This spindle carries a toy's crank wheel and the spring clutch beside it, and must hold the clutch together as a unit before it goes into the gearbox. Positions run along the axis from the floor of the rear bearing.
- Rear bearing: 2.1 mm bore, 0 to 7.65 mm. Front bearing: 2.1 mm bore, 28.0 to 30.8 mm. Both are blind holes in plastic.
- Crank wheel: fixed to the spindle, 1.94 mm bore, 7.9 to 15.1 mm.
- Clutch gear: 2.1 mm bore, 15.1 to 20.7 mm; turns and slides on the spindle.
- Spring collar: 2.1 mm bore with a 0.2 mm lead-in, ends at 27.0 mm. The spring pushes it forward with up to 6.5 N, and the spindle must stop it there.
- 75 rpm, greased.
- Needed: 200,000 a year.

The spring pushes the collar one way and the crank wheel the other, so the spindle works as a tie between them. A ring in a groove could stop the collar, but that is a second part and a cut at 200,000 a year. Here the stop is upset from the wire itself.

The spindle is 2 mm stainless wire, 30 mm long, which leaves 0.8 mm between the bearing floors. Its head is 3.6 mm across and 0.8 mm thick. It bears on the collar at 27.0 mm and ends 0.2 mm short of the front bearing. It takes about 2.45 mm of wire, or 1.2 diameters, so one blow forms it. Inside the chamfers it touches the collar over about 3 mm², so 6.5 N gives 2 MPa.

A knurl under the crank wheel grips its 1.94 mm bore and takes the spring's force at that end. Plain wire would be only 0.06 mm larger than the bore and hold by friction alone, which fades as the plastic wheel creeps. The knurl is rolled from 9 to 14 mm: 20 grooves, 0.09 mm deep, whose metal raises the crests to 2.05 mm, 0.11 mm larger than the bore. That is still 0.05 mm less than the bores of the collar and the clutch gear, which slide over it toward the head. Both ends have 0.2 mm chamfers to find the bearings.

The model, in build123d:

```python
"""Crank shaft. Its head and the knurl under the crank wheel take the clutch spring's force.

Z points to the front bearing; its zero lies 8.4 mm in front of the rear bearing's floor.
"""

import math
from build123d import *

SHAFT_D = 2
CRANK_FROM, CRANK_TO = -8, 22
CLUTCH_Z = 6.7
OUTPUT_T = 3.2
SPRING_L = 7.4
COLLAR_T = 1.3
SHAFT_HEAD_Z = CLUTCH_Z + OUTPUT_T + SPRING_L + COLLAR_T
SHAFT_HEAD_D = 3.6
SHAFT_HEAD_T = 0.8
KNURL_FROM, KNURL_TO = 0.6, 5.6
KNURL_D = 2.05  # across the crests: the collar and the clutch gear pass over them with bores of 2.1
KNURL_GROOVES, KNURL_DEPTH = 20, 0.09


def shifted(points, by):
    """The corners of an anticlockwise outline, moved outward."""
    out = []
    for a, p, b in zip(points[-1:] + points[:-1], points, points[1:] + points[:1]):
        n1, n2 = (Vector(v[1] - u[1], u[0] - v[0]).normalized() for u, v in ((a, p), (p, b)))
        step = (n1 + n2) * (by / max(1 + n1.dot(n2), 0.3))
        out.append((p[0] + step.X, p[1] + step.Y))
    return out


def outline(runs, z=0.0, grow=0.0):
    """A closed wire at depth z through runs of points."""
    corners = list(dict.fromkeys(p for run in runs for p in run))
    area = sum(a[0] * b[1] - b[0] * a[1] for a, b in zip(corners, corners[1:] + corners[:1]))
    moved = dict(zip(corners, shifted(corners, math.copysign(1, area) * grow)))
    edges = []
    for run, following in zip(runs, runs[1:] + runs[:1]):
        points = [Vector(*moved[p], z) for p in run]
        if len(run) > 1:
            edges.append(Edge.make_spline(points) if len(run) > 2 else Edge.make_line(*points))
        if run[-1] != following[0]:
            edges.append(Edge.make_line(points[-1], (*moved[following[0]], z)))
    return Wire(edges)


def corners(*points):
    return [[p] for p in points]


def turned(profile):
    """A profile of (radius, depth) points turned about Z."""
    return Solid.revolve(Face(outline(profile)).rotate(Axis.X, 90), 360, Axis.Z)


def crank_shaft_profile():
    """The shaft as (radius, depth) points."""
    r, end, head, low, high = SHAFT_D / 2, CRANK_TO, SHAFT_HEAD_D / 2, SHAFT_HEAD_Z, SHAFT_HEAD_Z + SHAFT_HEAD_T
    return [(0, CRANK_FROM), (r - 0.2, CRANK_FROM), (r, CRANK_FROM + 0.2), (r, KNURL_FROM), (KNURL_D / 2, KNURL_FROM), (KNURL_D / 2, KNURL_TO), (r, KNURL_TO), (r, low), (head - 0.2, low), (head, low + 0.2), (head, high - 0.2), (head - 0.2, high), (r, high), (r, end - 0.2), (r - 0.2, end), (0, end)]


with BuildPart() as spindle:
    add(turned(corners(*crank_shaft_profile())))
    # the knurl's grooves, of 90 degrees
    with BuildSketch(Plane.XY.offset(KNURL_FROM)):
        with PolarLocations(KNURL_D / 2, KNURL_GROOVES):
            Rectangle(KNURL_DEPTH * math.sqrt(2), KNURL_DEPTH * math.sqrt(2), rotation=45)
    extrude(amount=KNURL_TO - KNURL_FROM, mode=Mode.SUBTRACT)

result = spindle.part
```
